Inside a 120 mm fan this part drives air through a block of fins, turning at up to 1,850 rpm, anticlockwise as seen from the inlet, in dusty room air. On the shaft's axis, with heights from the frame's rear face, the frame's bore has a radius of 57.5 mm at 3 mm and 57.7 mm at 20 mm and flares beyond both, fixed struts reach up to 4.5 mm, and the inlet is at 25 mm. It has to carry a steel rotor cup, 38 mm outside, with its rim at 6.5 mm, its closed end at 22 mm and a 10 mm hole in the middle, and a 3 mm shaft whose last 4 mm, up to 22.3 mm, are knurled to 3.1 mm; a 36 mm label will cover the front, and 200,000 are needed a year.

Cup and shaft must run true with the blades, so the impeller is moulded round both in one shot. PBT with 30% glass is stiff enough for thin blades.

The hub is 41.8 mm across, which leaves a 1.9 mm wall round the cup, close to the 2 mm front. A boss, 6.5 mm across at its end, grips the shaft's knurl.

Nine blades reach a radius of 56.4 mm, 1.1 to 1.3 mm short of the bore between its flares. Their pitch falls from about 30 degrees at 26 mm radius to 23 degrees at 53 mm, because the outer part moves faster. Each blade spans less than its 40 degree share, so no two overlap along the axis and the mould opens straight. They are 1.8 mm thick in the middle and 1.1 mm at the edges, measured along the axis.

The gate is in the centre of the front, in a well 0.5 mm deep, and a shallow drilled spot removes its stub. The label then lies flat over both.

CAD program (FreeCAD, mm):

```python
"""Impeller."""

import math

import FreeCAD as App
import Part
from FreeCAD import Vector

SLOPE = 0.012  # draft of round walls, 0.7 degrees
FAN_T = 25
PLUG_FLOOR = 1.3
BLADES, TIP_R, TIP_ROUND, TIP_CENTRE, TIP_HEADING = 9, 56.4, 1.6, (55, 5.5), 73
BLADE_ROWS = [(17, -57.5, 12.5, -90, 7), (26, -38, 15, -68.5, 7), (35, -21, 17, -51.5, 7),
              (44, -6, 19.5, -39, 7), (53, 5.5, 21.5, -31, 7), (62, 13.5, 24, -27, 7)]
BLADE_T, BLADE_EDGE, CAMBER = 1.8, 1.1, 0.05
HUB_R, HUB_Z, HUB_BELT, HUB_TOP, HUB_ROUND, HUB_WALL = 20.9, 5, 9.5, 24, 2.5, 2
HUB_BOSS_D, HUB_BOSS_Z = 6.5, 18.3
GATE_WELL_D, GATE_WELL_DEEP, SPOT_D, SPOT_DEEP = 6, 0.5, 2, 0.6  # the gate is sunk under the label, and a drill's point takes its stub
SHAFT_L, KNURL_D = 20.5, 3.1  # the knurl is drawn plain
THRUST_T = 0.5
SHAFT_Z = PLUG_FLOOR + THRUST_T
CUP_D = 38
CUP_H = 15.5
CUP_T = 0.6
CUP_R = 1.5
CUP_Z = HUB_TOP - HUB_WALL - CUP_H


def polar(r, angle, z=0):
    return Vector(r * math.cos(math.radians(angle)), r * math.sin(math.radians(angle)), z)


def round_top(shape, radius):
    top = shape.BoundBox.ZMax - 0.01
    return shape.makeFillet(radius, [e for e in shape.Edges if e.BoundBox.ZMin > top])


def blade_chords():
    """For each row: the ends of the blade's front face, and its crown between them."""
    for r, lead, lead_z, trail, trail_z in BLADE_ROWS:
        a, b = polar(r, lead, lead_z), polar(r, trail, trail_z)
        yield a, (a + b) * 0.5 + Vector(0, 0, CAMBER * (a - b).Length), b


def make_blade():
    edge, thick, sections = Vector(0, 0, BLADE_EDGE), Vector(0, 0, BLADE_T), []
    for a, crown, b in blade_chords():
        sections.append(Part.Wire([
            Part.Arc(a, crown, b).toShape(),
            Part.LineSegment(b, b - edge).toShape(),
            Part.Arc(b - edge, crown - thick, a - edge).toShape(),
            Part.LineSegment(a - edge, a).toShape(),
        ]))
    blade = Part.makeLoft(sections, True, False, False, 8)  # solid, smooth, open, degree up to 8
    blade = blade.common(Part.makeCylinder(TIP_R, FAN_T))
    # rounds the leading tip
    corner = Part.makeBox(4 * TIP_ROUND, 4 * TIP_ROUND, FAN_T, Vector(0, -2 * TIP_ROUND, 0))
    corner = corner.cut(Part.makeCylinder(TIP_ROUND, FAN_T))
    corner.Placement = App.Placement(polar(*TIP_CENTRE), App.Rotation(Vector(0, 0, 1), TIP_HEADING))
    return blade.cut(corner)


# the hub is widest at the blades' roots
hub_skirt = Part.makeCone(HUB_R - (HUB_BELT - HUB_Z) * SLOPE, HUB_R, HUB_BELT - HUB_Z, Vector(0, 0, HUB_Z))
hub_crown = Part.makeCone(HUB_R, HUB_R - (HUB_TOP - HUB_BELT) * SLOPE, HUB_TOP - HUB_BELT, Vector(0, 0, HUB_BELT))
impeller = hub_skirt.fuse(round_top(hub_crown, HUB_ROUND)).removeSplitter()

blade = make_blade()
impeller = impeller.multiFuse([
    blade.rotated(Vector(0, 0, 0), Vector(0, 0, 1), i * 360 / BLADES) for i in range(BLADES)
]).removeSplitter()

# moulded round the rotor cup and the shaft
cup = round_top(Part.makeCylinder(CUP_D / 2, CUP_Z + CUP_H), CUP_R + CUP_T)
boss = Part.makeCone(
    HUB_BOSS_D / 2, HUB_BOSS_D / 2 + 0.3, CUP_Z + CUP_H - HUB_BOSS_Z, Vector(0, 0, HUB_BOSS_Z))
shaft = Part.makeCylinder(KNURL_D / 2, SHAFT_Z + SHAFT_L)
impeller = impeller.cut(cup).fuse(boss).removeSplitter().cut(shaft)

well_z = HUB_TOP - GATE_WELL_DEEP
spot = Part.makeCone(0, SPOT_D / 2, SPOT_DEEP, Vector(0, 0, well_z - SPOT_DEEP))
gate_well = Part.makeCone(
    GATE_WELL_D / 2 - GATE_WELL_DEEP, GATE_WELL_D / 2, GATE_WELL_DEEP, Vector(0, 0, well_z))

result = impeller.cut(gate_well.fuse(spot)).removeSplitter()
Part.show(result)
```
